When a stamping die closes, four of these blocks on the upper shoe meet round stops of 50 mm on the lower half and so fix how deep the tools go. The shoe is a 75 mm mild steel plate, reachable from its working face only. With the die shut, the lower stops are 53 mm from that face. Each block takes about 100 kN on every stroke, up to 60 a minute, in an oily press. Whenever the punches are reground, the blocks must be shortened by the same amount, 2.5 mm in all over the die's life. Eight a year.

The block matches the 50 mm stop it lands on, and it is 53 mm high. The load passes through the ring left round the screw recess. Inside a 1 mm chamfer that is 1,583 mm², so 100 kN gives 63 MPa. Plain C45 carries this without hardening, and the mild steel under the block sees only 54 MPa.

One central M10 screw from the working face holds it, since the load only presses it down. The head sits in a 17 mm recess, 13 mm deep, and lies 3 mm below the top. After 2.5 mm of regrinding it is still 0.5 mm clear of the lower stop.

Blocks are turned from bar. What matters is that the four agree in height, so they are ground together, at first and after each sharpening.

CAD program (build123d, mm):

```python
"""Stop block."""

from build123d import *

EDGE = 1
CLEAR = {5: 5.5, 6: 6.6, 8: 9, 10: 11, 12: 13.5, 20: 22}  # ISO 273
CBORE = {5: 10, 8: 14, 10: 17, 12: 22}
STOP_D = 50
STOP_H = 53
STOP_SEAT = 40
UP = (Align.CENTER, Align.CENTER, Align.MIN)

with BuildPart() as p:
    Cylinder(STOP_D / 2, STOP_H, align=UP)
    chamfer(p.edges().sort_by(Axis.Z)[-1], EDGE)
    with Locations((0, 0, STOP_H)):
        CounterBoreHole(CLEAR[10] / 2, CBORE[10] / 2, STOP_H - STOP_SEAT)

result = p.part
```
